- A large plate on top of a robotic mower; a slap anywhere on it must stop the machine.
- Datum: the floor of its pocket, under the middle; x to the rear, z up.
- Pocket: 72 mm long at its floor, from x -37 to 35, 106 wide in front and 126 behind, walls opening by 1°. The shell round it lies about 19 above the floor in front and 26 behind.
- Switch in the middle: flange 18 across and 2 high, plunger top at z 5, travel 2.5.
- Guide holes, 7.4 across, at x ±22, y ±36, through to z -10. Round each stands a spring, 12 outside, to be held at 17 long; it gives 2.5 N there and 0.64 N/mm.
- A hand strikes with up to 200 N, which the switch must not take.
- Rain, sun, grass dust; 8,000 a year.

A plate this wide jams if it is guided closely, so I let it rock. Four stems, 6.2 mm thick, have 0.6 mm of play all round in their guides. Screws and washers at their ends hold the plate against its springs, which ask about 10 N to start.

The plate is 2.5 mm of ASA, follows the shell's curve and stands 1 mm proud, so a hand finds it. A rim stiffens it and ends 4.5 mm above the floor. Pressed at a side, it pivots on the far stems, and the middle sinks 2 × 36 / 47.5 = 1.5 mm before the ring round the switch lands; pressed at the front or rear edge, it sinks 2 × 22 / 33.5 = 1.3 mm. The switch must open within 1.3 mm; this is to be tested.

A pin in the middle touches the plunger. Round it a ring, 20 inside and 23 outside, reaches down to z 2, lands on the floor after 2 mm and takes the blow: 200 N / 100 mm² = 2 MPa. That leaves the plunger 0.5 mm of its travel. A ring that landed after 2.5 mm, where the travel ends, would leave nothing for tolerances, and the switch could take the blow. Struck at a corner, the plate levers on the ring's edge and pulls at the far stem with about 200 × 57 / 54 = 210 N; on the stem's 24 mm² that is 9 MPa, which ASA bears.

Collars at z 17 seat the springs. All of it draws straight out of the mould, and the stems are cored.

The model, in CadQuery:

```python
"""Stop button, drawn in its place on the mower: the brief's datum lies at x -388, y 0, z 258 (STOP_X, 0, STOP_FLOOR)."""

import math
import cadquery as cq

THIN_BLEND = 1.2
SMALL_PILOT = 2.3
FRONT_TOP = [
    [(-728, 0, 205), (-727, 50, 205), (-723, 86, 205), (-721, 98, 206), (-718, 112, 206), (-703, 162, 207), (-687, 196, 209), (-672, 217, 211), (-656, 234, 213)],
    [(-700, 0, 226), (-699, 50, 226), (-696, 86, 226), (-694, 98, 227), (-692, 112, 228), (-679, 162, 231), (-664, 196, 232), (-651, 219, 232), (-637, 237, 229)],
    [(-645, 0, 239), (-645, 50, 239), (-643, 86, 240), (-642, 98, 246), (-641, 112, 248), (-632, 165, 249), (-621, 202, 256), (-613, 226, 256), (-605, 245, 250)],
    [(-570, 0, 254), (-570, 50, 254), (-570, 88, 253), (-570, 98, 262), (-570, 112, 263), (-570, 172, 261), (-568, 204, 272), (-566, 230, 273), (-564, 251, 266)],
    [(-510, 0, 265), (-510, 50, 265), (-510, 90, 263), (-510, 99, 271), (-510, 112, 272), (-510, 176, 268), (-510, 205, 280), (-510, 233, 281), (-510, 252, 276)],
    [(-450, 0, 274), (-450, 50, 274), (-450, 90, 272), (-450, 99, 278), (-450, 112, 279), (-450, 176, 274), (-450, 205, 282), (-450, 233, 283), (-450, 252, 279)],
    [(-390, 0, 281), (-390, 50, 281), (-390, 90, 279), (-390, 99, 283), (-391, 112, 283), (-399, 172, 280), (-409, 204, 282), (-416, 231, 281), (-423, 251, 278)],
    [(-344, 0, 285), (-344, 50, 285), (-345, 90, 284), (-346, 99, 284), (-348, 114, 284), (-366, 170, 282), (-380, 203, 280), (-392, 227, 278), (-404, 245, 276)],
]
BACK_WALL = [(13, 0), (18, 13), (26, 33), (27, 42), (30, 140)]  # rings of a wall: so far out, so far down
STOP_BUTTON = [(-424, 52, 14), (-354, 62, 6)]
STOP_X, STOP_FLOOR, STOP_TRAVEL, STOP_ROCK = -388, 258, 2.5, 4.5  # the rim ends STOP_ROCK above the floor; a pressed edge sinks by up to about 4 before the ring lands
STOP_SPARE = 0.5  # what is left of the plunger's travel when the ring lands
STOP_STEMS = [(STOP_X + a * 22, b * 36) for a in (-1, 1) for b in (1, -1)]
STOP_SPRING_SEAT = 275


def slope(angle):
    return math.tan(math.radians(angle))


def both(half):
    """An outline from its right half."""
    return [*half, *[(p[0], -p[1], *p[2:]) for p in reversed(half) if p[1]]]


def outline(corners, grow=0, z=0):
    """A closed line through corners (x, y, radius), moved outward by grow."""
    spots = [cq.Vector(x, y, z) for x, y, _ in corners]
    bends = []
    for k, spot in enumerate(spots):
        a = (spot - spots[k - 1]).normalized()
        b = (spots[(k + 1) % len(spots)] - spot).normalized()
        half = a.getAngle(b) / 2
        radius = corners[k][2] + grow
        inward = (b - a).normalized()
        tip = spot - inward * (grow / math.cos(half))
        middle = tip + inward * (radius * (1 / math.cos(half) - 1))
        reach = radius * math.tan(half)
        bends.append((tip - a * reach, middle, tip + b * reach))
    edges = []
    for k, (start, middle, end) in enumerate(bends):
        edges.append(cq.Edge.makeLine(bends[k - 1][2], start))
        edges.append(cq.Edge.makeThreePointArc(start, middle, end))
    return cq.Wire.assembleEdges(edges)


def prism(corners, z0, z1, grow, draft):
    """An outline from z0 to z1; it narrows toward z1."""
    ends = [outline(corners, grow, z0), outline(corners, grow - abs(z1 - z0) * slope(draft), z1)]
    return cq.Workplane(obj=cq.Solid.makeLoft(ends, True))


def peg(x, y, d, z0, z1, draft):
    """A round of diameter d at z0; it narrows toward z1."""
    (low, r0), (high, r1) = sorted([(z0, d / 2), (z1, d / 2 - abs(z1 - z0) * slope(draft))])
    return cq.Workplane(obj=cq.Solid.makeCone(r0, r1, high - low, cq.Vector(x, y, low), cq.Vector(0, 0, 1)))


def boss(x, y, root, tip, d):
    """A drafted boss, d across at its tip."""
    return peg(x, y, d + 2 * abs(tip - root) * slope(0.6), root, tip, 0.6)


def pilot(x, y, mouth, end, d):
    return peg(x, y, d, mouth, end, 0.55)


def mix(net, i, j, along, across):
    """The weighted sum of the net's points around (i, j)."""
    total = cq.Vector(0, 0, 0)
    for a, p in enumerate(along, -1):
        for b, q in enumerate(across, -1):
            total = total + net[i + a, j + b] * (p * q)
    return total


def weights(t):
    """The weights of four neighbouring points in a uniform cubic spline."""
    return (1 - t) ** 3 / 6, (3 * t**3 - 6 * t**2 + 4) / 6, (1 + 3 * t + 3 * t**2 - 3 * t**3) / 6, t**3 / 6


def front_net():
    """The points of the styled surface and its normals around the button."""
    points = {(i, side * j): cq.Vector(x, side * y, z) for i, row in enumerate(FRONT_TOP) for j, (x, y, z) in enumerate(row) for side in (1, -1)}
    last = len(FRONT_TOP) - 1
    for j in range(-7, 8):
        here = points[last, j]
        way = (points[last, j - 1] - here).normalized() + (here - points[last, j + 1]).normalized()
        out = cq.Vector(-way.y, way.x, 0).normalized()
        for r, (far, down) in enumerate(BACK_WALL, 1):
            points[last + r, j] = here + out * far - cq.Vector(0, 0, down)
    level, rise = (1 / 6, 4 / 6, 1 / 6), (-1 / 2, 0, 1 / 2)
    normals = {(i, j): mix(points, i, j, rise, level).cross(mix(points, i, j, level, rise)).normalized() for i in range(3, 10) for j in range(-4, 5)}
    scaled = {}
    for i in range(4, 9):
        for j in range(-3, 4):
            normal = normals[i, j]
            scaled[i, j] = normal * (1 / normal.dot(mix(normals, i, j, level, level)))
    return points, scaled


POINTS, NORMALS = front_net()


def under(depth):
    """All that lies deeper than depth under the styled surface, around the button."""
    net = {key: POINTS[key] - normal * depth for key, normal in NORMALS.items()}
    grid = []
    for a in range(21):
        u = 5 + a / 10
        i = min(int(u), 6)
        row = []
        for b in range(-15, 16):
            v = b / 10
            j = math.floor(v)
            row.append(mix(net, i, j, weights(u - i), weights(v - j)))
        grid.append(row)
    face = cq.Face.makeSplineApprox(grid, tol=1e-3, minDeg=3, maxDeg=6)
    return cq.Workplane(obj=cq.Solid.extrudeLinear(face, cq.Vector(0, 0, -60)))


def make_stop_button():
    corners, foot = both(STOP_BUTTON), STOP_FLOOR + STOP_ROCK
    cap = prism(corners, foot, 300, 0, 0.6).intersect(under(-1)).cut(under(1.5))

    inside = prism(corners, 300, foot, -0.4, 0.6).cut(prism(corners, foot - 1, 301, -2.3, 1))
    for x, y in STOP_STEMS:
        inside = inside.union(boss(x, y, 300, STOP_FLOOR - 10, 6.2))
        inside = inside.union(peg(x, y, 13.6, 300, STOP_SPRING_SEAT, 0.6).cut(peg(x, y, 9.4, 301, STOP_FLOOR, -0.6)))  # seats of the springs
    inside = inside.union(boss(STOP_X, 0, 300, STOP_FLOOR + 5, 6))
    stop = boss(STOP_X, 0, 300, STOP_FLOOR + STOP_TRAVEL - STOP_SPARE, 23).cut(peg(STOP_X, 0, 19.2, 301, STOP_FLOOR, -0.6))  # lands round the switch and takes the hand's force
    inside = inside.union(stop)
    button = cap.union(inside.intersect(under(0.6)))

    rim = outline(corners, -2.6)

    def at_root(edge):
        """Whether an edge runs along the root of the wall, the stop or the middle boss."""
        spots = edge.positions([0, 0.5, 1])
        if spots[1].z <= STOP_SPRING_SEAT:
            return False
        radii = [math.hypot(p.x - STOP_X, p.y) for p in spots]
        if max(radii) < 13 and max(radii) - min(radii) < 0.1:
            return True
        return all(cq.Vertex.makeVertex(p.x, p.y, 0).distance(rim) < 0.5 for p in spots)

    button = button.edges().filter(at_root).fillet(THIN_BLEND)

    for x, y in STOP_STEMS:
        button = button.cut(pilot(x, y, STOP_FLOOR - 10, STOP_FLOOR + 14, SMALL_PILOT))
    return button.cut(pilot(STOP_X, 0, STOP_FLOOR + 5, 279, 3))


result = make_stop_button()
```
